Each leg of a drone's landing gear is a slim box. Two side plates carry the landing load, and two webs join them along their edges so that they act together. This is one web.

- The plates are 2.66 mm thick and 44.5 mm apart, inside to inside.
- Each has three slots for the web, 16.2 × 2.1 mm, in one line. From the web's upper end they begin 17.9, 153.9 and 265.9 mm down.
- The web may be up to 310 mm long. Nothing may stand out of the plates' outer faces.
- Screwed spacers elsewhere in the leg hold the plates together, so the web needs no fixing of its own.
- If the drone lands while drifting, the skid drags with about 180 N across the plates. Two webs share it.
- Weight matters more than cost.
- Grass, mud and rain. 2,400 a year.

Drag makes the two plates slide past each other, and the web resists that as shear: 90 N each. A solid strip would be far too strong, so I cut it to a lattice.

The web is 300 mm long and 44.4 mm wide, from 1.9 mm 7075 sheet. Eleven bays of zigzag bars, 5 mm wide, fill it. A bar at 56° carries about 110 N, which is 11 MPa on 9.5 mm². Buckling matters more in such a thin bar. Taken as pinned over 47 mm, it holds about 900 N.

Three tabs on each side, 16 mm long, stand in the slots with 0.1 mm of play all round. They end just inside the plates' outer faces. Because the middle slot is off centre, the web can't be fitted end for end.

All of this is one flat outline, so the laser cuts it in a single pass, and anodising finishes it.

The part in CadQuery (millimetres):

```python
"""Leg web."""

import cadquery as cq

PLATE_T = 2.66
WEB_T = 1.9
BAR = 5
TAB = 16
LEG_IN = 44.5
LEG_WEB_L = 300


def truss(nodes, bar=BAR, radius=2.5):
    """The triangular windows between the bars of a zigzag."""
    windows = cq.Workplane("XY", origin=(0, 0, -WEB_T / 2))
    for corners in zip(nodes, nodes[1:], nodes[2:]):
        a, b, c = (cq.Vector(*p) for p in corners)
        sides = (b - c).Length, (c - a).Length, (a - b).Length
        centre = (a * sides[0] + b * sides[1] + c * sides[2]) * (1 / sum(sides))
        keep = 1 - bar / 2 * sum(sides) / (b - a).cross(c - a).Length
        points = [(centre + (p - centre) * keep).toTuple()[:2] for p in (a, b, c)]
        windows = windows.polyline(points).close()
    return windows.extrude(WEB_T).edges("|Z").fillet(radius)


def tab_centres(length):
    return [(start + TAB / 2, 0) for start in (18, (length - TAB) / 2 + 12, length - 18 - TAB)]


length = LEG_WEB_L
width = LEG_IN - 0.1
bays = 11

edge = width / 2 - 2.5
result = (
    cq.Workplane("XY")
    .box(length, width, WEB_T, centered=(False, True, True))
    .pushPoints(tab_centres(length))
    .box(TAB, width + 2 * PLATE_T, WEB_T)
    .cut(truss([(4 + (length - 8) * k / bays, edge * (-1) ** k) for k in range(bays + 1)]))
)
```
